In a servo's gearbox this wheel must turn round a fixed plastic bridge that covers the motor's pinion. The bridge is 6.4 mm across, and its flat top, our z = 0, is the thrust face. A 2 mm pin stands up from it on the same axis.

The driver is a pinion 9 mm to the side: 11 teeth, module 0.3, 20°, shift +0.4, with full teeth from z = -4.45 to -2.05. We need 49:11. Torque is 0.37 N·m at stall, which is 50 N at the teeth.

The wheel drives a pinion above it, on the same pin: 10 teeth of module 0.4, shift +0.4, shortened to 4.5 mm across where they enter the wheel.

Other gears limit the room. One lies below z = -4.3, and one above z = 2.2. A third, 7.4 mm across, turns 9 mm to the side above z = -2.1. The wheel floats up by 0.2 mm. Plan for 20,000 a year.

The teeth must sit 2.55 to 4.05 mm below the face that the wheel rests on, so the wheel becomes a hat. Its 7.2 mm room clears the bridge by 0.4 mm all round. The 8.8 mm outside leaves a 0.8 mm wall and 0.9 mm to the large pinion beside it.

The toothed brim is 1.5 mm thick, with 49 teeth and a shift of -0.4 to suit the driver. Its roots see 50 / (1.5 × 0.3 × 0.3) = 370 MPa at stall, so I use 16MnCr5 and case-harden it for the flanks.

The crown is 1.7 mm thick. At the top of its float it still keeps 0.3 mm from the gear above. A broached hole in it takes the pinion's shortened teeth with 0.01 mm of press, and a cone at the top guides them in. The blank is turned and bored from bar, then broached and hobbed.

The model, in build123d:

```python
"""Second wheel. A hat that covers the bridge.

Here z = 0 is the brim's underside. The crown's underside, at z = 4.05, rests on the brief's z = 0.
BRIDGE_TOP, SECOND_Z and SECOND_PINION_Z count from the servo's base.
"""

import math
from build123d import *

LEAD_IN = 0.3
BRIDGE_TOP = 32
PRESSURE_ANGLE, SHIFT = 20, 0.4
SECOND_WHEEL = (0.3, 49, -SHIFT, 0.03)
SECOND_PINION = (0.4, 10, SHIFT, 0)
SECOND_FACE = 1.5
SECOND_STUB = (4.5, 3.3)
STUB_PRESS, EDGE = 0.01, 0.1
HAT_D, HAT_ROOM_D, HAT_CROWN = 8.8, 7.2, 1.7
END_PLAY = 0.05
SECOND_Z = 28
SECOND_PINION_Z = BRIDGE_TOP + END_PLAY
ON_BASE = (Align.CENTER, Align.CENTER, Align.MIN)


def turned(points):
    """Half section (radius, height) of a round piece, to revolve about Z."""
    with BuildSketch(Plane.XZ, mode=Mode.PRIVATE) as section:
        Polygon(*points, align=None)
    return section.sketch


def bore_of(wall):
    """The room inside a stepped bore whose wall runs through these (radius, height)."""
    with BuildPart(mode=Mode.PRIVATE) as bore:
        revolve(turned([(0, wall[0][1]), *wall, (0, wall[-1][1])]), Axis.Z)
    return bore.part


def drill_point(d):
    """Length of a 118 degree drill's point."""
    return d / 2 / math.tan(math.radians(59))


def tip_diameter(gear):
    module, teeth, shift, _ = gear
    return module * (teeth + 2 + 2 * shift)


def toothed(gear):
    """Outline of a spur gear, with a gap on +X."""
    module, teeth, shift, thinned = gear
    angle = math.radians(PRESSURE_ANGLE)
    base, tip = module * teeth / 2 * math.cos(angle), tip_diameter(gear) / 2
    root, foot = tip - 2.25 * module, tip - 2 * module
    pitch = 2 * math.pi / teeth

    def half_tooth(r):
        roll = math.acos(base / max(r, base))
        return (math.pi / 2 + 2 * shift * math.tan(angle) - thinned / module) / teeth + math.tan(angle) - angle - math.tan(roll) + roll

    def polar(r, a):
        return r * math.cos(a), r * math.sin(a)

    radii = [foot + (tip - foot) * k / 4 for k in range(5)]
    with BuildSketch(mode=Mode.PRIVATE) as outline:
        with BuildLine():
            for k in range(teeth):
                middle = (k + 0.5) * pitch
                rising, falling = ([polar(r, middle + side * half_tooth(r)) for r in radii] for side in (-1, 1))
                Spline(*rising)
                ThreePointArc(rising[-1], polar(tip, middle), falling[-1])
                Spline(*falling)
                ThreePointArc(falling[0], polar(root, middle + pitch / 2), polar(foot, middle + pitch - half_tooth(foot)))
        make_face()
    return outline.sketch


def stub_hole(pinion, stub):
    """The toothed hole in a wheel that takes its pinion's shortened teeth, tight on their tips and flanks."""
    teeth = toothed((*pinion[:3], STUB_PRESS))
    with BuildSketch(mode=Mode.PRIVATE) as hole:
        add(teeth)
        Circle((stub[0] - STUB_PRESS) / 2, mode=Mode.INTERSECT)
    return hole.sketch


def stub_lead_in(stub, top):
    """The cone at the mouth of that hole, which centres the pinion for the press."""
    mouth = stub[0] + EDGE
    return bore_of([(mouth / 2, top), (EDGE, top - drill_point(mouth - 2 * EDGE))])


teeth, hole = toothed(SECOND_WHEEL), stub_hole(SECOND_PINION, SECOND_STUB)
depth = SECOND_PINION_Z - SECOND_Z
with BuildPart() as wheel:
    Cylinder(HAT_D / 2, depth + HAT_CROWN, align=ON_BASE)
    chamfer(wheel.edges().sort_by(Axis.Z)[-1], LEAD_IN)
    extrude(teeth, amount=SECOND_FACE, dir=(0, 0, 1))
    add(bore_of([(HAT_ROOM_D / 2 + LEAD_IN, 0), (HAT_ROOM_D / 2, LEAD_IN), (HAT_ROOM_D / 2, depth)]), mode=Mode.SUBTRACT)
    extrude(hole, amount=depth + HAT_CROWN, dir=(0, 0, 1), mode=Mode.SUBTRACT)
    add(stub_lead_in(SECOND_STUB, depth + HAT_CROWN), mode=Mode.SUBTRACT)

result = wheel.part
```
